We need the operating keys for a small indoor robot: power at the left, stop at the right, and a window over two lamps between them.

Take the key board's top as zero. The deck's underside is 6.2 above it and the deck's top 9.2. Toward the robot's edge the top slopes, down to 8.7 at the outermost corners of the outer openings. The deck has three openings, 20.6 x 7.6, side by side at 24 pitch. A switch sits on the board under each outer opening, its button 5.1 high. The board is 94 x 16, and bosses about 5 in diameter come down to it 42 either side of the middle.

Fingers press the keys, but a box or sleeve sliding over the deck must not. Dust must stay off the board, from -20 to 55 °C. The part should need no fixings of its own. 2,000 a year.

One piece of translucent silicone can be both keys, the lamp window and the dust seal, so I press it in a closed mould.

It is a shallow mat of 74 x 13, hollow underneath, with a rim 1.5 wide. At 6.2 high it fills the space between board and deck and is trapped there when the board is screwed on. It ends short of the bosses. The rim alone wouldn't keep dust out: it is exactly as high as the gap, so nothing presses it, and at -20 °C it shrinks about 0.05 more than the bosses do, besides what the moulding varies. So the rim's foot has a lip all round, 0.4 thick, that flares 1 outward and, when free, reaches 0.3 below the board's top. The board bends it flat, and the lip holds the mat up against the deck. Its 0.3 takes up the 0.05 and leaves 0.25 for the moulding. Over the lip the mat measures 76 x 15, which stays on the board and 1.5 short of the bosses.

The mat's roof is 0.6 thick and acts as the membrane on which the keys sink. Under each outer key a 4.5 pusher ends at 5.3, which leaves 0.2 over the switch, so that a key at rest doesn't hold it down.

The three key tops are 20 x 7, with 0.3 clearance all round. They end at 8.7, half a millimetre below the deck's highest part, so a flat box passes over them. At the outermost corners, where the deck has sloped down to the same height, a sleeve can brush a key, but it must push the key down 0.2 before the switch is touched. Their edges are rounded by 0.5, and the sides have 1 degree of draft.

CAD program (CadQuery, mm):

```python
"""Keypad. Power key, lamp window and stop key; z = 0 is the key board's top.

ceiling_z, key_top_z and key_board_z are heights above the floor that the robot runs on; only their differences count here.
"""

import cadquery as cq

draft = 1
ceiling_z = 79
key_pitch = 24
key_size = (20, 7)
key_top_z = 81.5
board_t = 1.6
key_board_z = 72.8 - board_t
mat_size, mat_t, mat_rim = (74, 13), 0.6, 1.5
lip_w, lip_t, lip_fall = 1, 0.4, 0.3  # dust lip round the rim's foot, drawn free; the key board bends it flat
pusher_z, pusher_d = 5.3, 4.5  # 0.2 over the switches


def rounded(length, width, radius, x=0, z=0):
    """A rectangle with rounded corners, centred on (x, 0, z)."""
    return cq.Sketch().rect(length, width).vertices().fillet(radius).moved(cq.Location((x, 0, z)))


def mat_outline(z, grow=0):
    """The outline of the mat's foot, grown all round."""
    return rounded(mat_size[0] + 2 * grow, mat_size[1] + 2 * grow, 3 + grow, z=z)


height = ceiling_z - key_board_z - board_t
keypad = cq.Workplane("XY").placeSketch(mat_outline(0)).extrude(height, taper=draft)

# the lip: its upper side runs on into the rim, its underside begins at the rim's foot
lip = (
    cq.Workplane("XY")
    .placeSketch(
        mat_outline(-lip_fall, lip_w),
        mat_outline(lip_t - lip_fall, lip_w),
        mat_outline(lip_t + lip_fall, -lip_w),
    )
    .loft(ruled=True)
)
underside = (
    cq.Workplane("XY")
    .placeSketch(mat_outline(-lip_fall, lip_w), mat_outline(0))
    .loft(ruled=True)
)

cavity = (
    cq.Workplane("XY")
    .placeSketch(rounded(mat_size[0] - 2 * mat_rim, mat_size[1] - 2 * mat_rim, 1.5))
    .extrude(height - mat_t, taper=draft)
)
pushers = (
    cq.Workplane("XY", origin=(0, 0, pusher_z))
    .pushPoints([(-key_pitch, 0), (key_pitch, 0)])
    .circle(pusher_d / 2)
    .extrude(height - mat_t - pusher_z, taper=-draft)
)
keys = (
    cq.Workplane("XY")
    .placeSketch(*[rounded(*key_size, 1.5, x=x, z=height) for x in (-key_pitch, 0, key_pitch)])
    .extrude(key_top_z - ceiling_z, taper=draft)
)

keypad = keypad.union(lip).cut(underside).cut(cavity).union(pushers).union(keys)
keypad = keypad.faces(">Z").edges().fillet(0.5)

result = keypad
```
